Turned by hand through 144 degrees, this part raises and lowers the cutter of a robotic mower by 40 mm, in nine settings 5 mm apart that must not creep. It stands on a flat seat round a fixed guide of 40.2 mm radius; screw bosses begin at 55 mm. Two opposite lugs of the cutter, 10 mm wide with rounded undersides, reach out to 45.3 mm radius and rest on it, 5.5 mm above the seat at the lowest setting and 45.5 mm at the highest. They press with about 25 N together and must be free to lift off. The turning disc lies 62.5 to 66.5 mm above the seat. It has two opposite slots 12.1 mm wide, flared to 14 mm below, which run from 40.5 to 44.3 mm in radius and at mid-setting stand 90 degrees from the lugs, and it is lowered on blind. A fixed ceiling lies 68.5 mm above the seat. Greased and dry inside; 20,000 a year.

Lugs that only rest, and must be free to rise, call for a stair and not a closed groove. The cam is a barrel, 40.5 to 44.3 mm in radius, with two equal stairs, one under each lug, so the cutter is lifted without tilting.

Each setting is a level tread of at least 3 degrees, on which the load has no tendency to turn the cam. Between treads a ramp climbs 5 mm in 15 degrees, a slope of 0.45. With a friction of 0.2, 25 N need 25 x 0.71 x 42 = 750 N mm on the ramp and 210 at the seat, easy with a knob.

Two fingers rise 68 mm, through the turning disc and to 0.5 mm below the ceiling. Their tips narrow to 6.6 mm, so the flared slots catch them from 3.7 mm to either side when the disc comes down unseen.

Acetal slides well on the lugs and the seat. Ramps and fingers all face upward, so the part moulds without slides.

The model, in build123d:

```python
"""Height cam. A barrel with two stairs that carry the cutter's lugs, on a level tread at each click, and two pointed fingers by which the disc above turns it.
The seat is at z = 123.5; at mid-setting, as drawn, the lugs lie along x.
The disc goes on at the lowest setting: with the fingers turned against the lugs and the disc at that end of its turn, they stand within 3 degrees of their slots, which catch them from 4.9."""

import math
from build123d import *

TUB_WALL = 3.5
GROUND = 8  # the height on which the mower's wheels stand
BLADE_Z = GROUND + 40
CUP_Z = BLADE_Z + 26
CUP_H = 82
LUG_R = 5
DOME_Z = 120
LIFT = 40
KNOB_TURN = 144
CLICKS = 9
CAM_R, CAM_TREAD, FINGER_ANGLE = (40.5, 44.3), (2.2, 0.8), 16  # a tread reaches so many degrees uphill and downhill of its click
SPINDLE_Z = 186


def polar(r, angle):
    return r * math.cos(math.radians(angle)), r * math.sin(math.radians(angle))


def rect(length, width, r=0, x=0, y=0):
    return [(x + i * length / 2, y + j * width / 2, r) for i, j in ((-1, -1), (1, -1), (1, 1), (-1, 1))]


def lean(height, draft):
    return abs(height) * math.tan(math.radians(draft))


def outline(corners, inset=0, place=lambda u, v: (u, v, 0)):
    """A wire through corners (u, v, radius), set in by inset."""
    points = [Vector(*c[:2]) for c in corners]
    hand = math.copysign(1, sum(a.cross(b).Z for a, b in zip(points, points[1:] + points[:1])))
    runs = []
    for k, p in enumerate(points):
        a, b = (p - points[k - 1]).normalized(), (points[(k + 1) % len(points)] - p).normalized()
        turn = math.atan2(a.cross(b).Z, a.dot(b))
        p = p + Vector(0, 0, hand).cross(a + b) * (inset / (1 + a.dot(b)))
        r = corners[k][2] and max(corners[k][2] - inset * hand * math.copysign(1, turn), 0.3)
        back = r * math.tan(abs(turn) / 2)
        runs.append([p - a * back, p + (b - a).normalized() * (r / math.cos(turn / 2) - r), p + b * back] if r else [p])
    runs, edges = [[Vector(place(p.X, p.Y)) for p in run] for run in runs], []
    for run, ahead in zip(runs, runs[1:] + runs[:1]):
        if len(run) > 1:
            edges.append(Edge.make_three_point_arc(*run))
        edges.append(Edge.make_line(run[-1], ahead[0]))
    return Wire(edges)


def stack(corners, levels):
    """One outline at levels (z, inset), joined by ruled faces."""
    return Solid.make_loft([outline(corners, inset, lambda u, v: (u, v, z)) for z, inset in levels], ruled=True)


def spun(profile):
    """A profile (r, z) or (r, z, corner radius), turned about z."""
    return Solid.revolve(Face(outline([(*p, 0)[:3] for p in profile], 0, lambda u, v: (u, 0, v))), 360, Axis.Z)


def tube(outer, inner, z0, z1, draft=1):
    """A ring wall with its root at z0, thinning toward z1."""
    t = lean(z1 - z0, draft)
    return spun([(inner / 2, z0), (outer / 2, z0), (outer / 2 - t, z1), (inner / 2 + t, z1)])


def click_angle(k):
    return KNOB_TURN * (k / (CLICKS - 1) - 0.5)


LUG_Z = CUP_Z + CUP_H - 2  # the axis of the lugs' round undersides
RISE = LIFT / KNOB_TURN


def finger(levels):
    """The wedge of the cam's finger on +y, at levels (z, inset)."""
    return stack(rect(2 * lean(CAM_R[1] + 2, FINGER_ANGLE / 2), 12, 0, 0, CAM_R[1] - 2), levels)


low, top, end, point = DOME_Z + TUB_WALL, SPINDLE_Z + 5.5, 85, 2.5
taper = lean(top - point - low, 0.6)
uphill, downhill = CAM_TREAD
treads = [(a + reach, LUG_Z - LUG_R - RISE * a) for a in map(click_angle, range(CLICKS)) for reach in (-uphill, downhill)]
treads = [(-end, treads[0][1]), *treads[1:-1], (end, treads[-1][1])]
section = lambda a, z: outline([(38, low - 1, 0), (47, low - 1, 0), (47, z, 0), (38, z, 0)], 0, lambda u, v: (*polar(u, a), v))
stair = Solid.make_loft([section(*edge) for edge in treads], ruled=True)
with BuildPart() as cam:
    with PolarLocations(0, 2):
        add([stair, finger([(low - 1, 0), (top - point, taper), (top, taper + point)])])
    add(tube(2 * CAM_R[1], 2 * CAM_R[0], low, top + 1, 0.6), mode=Mode.INTERSECT)

result = cam.part
```
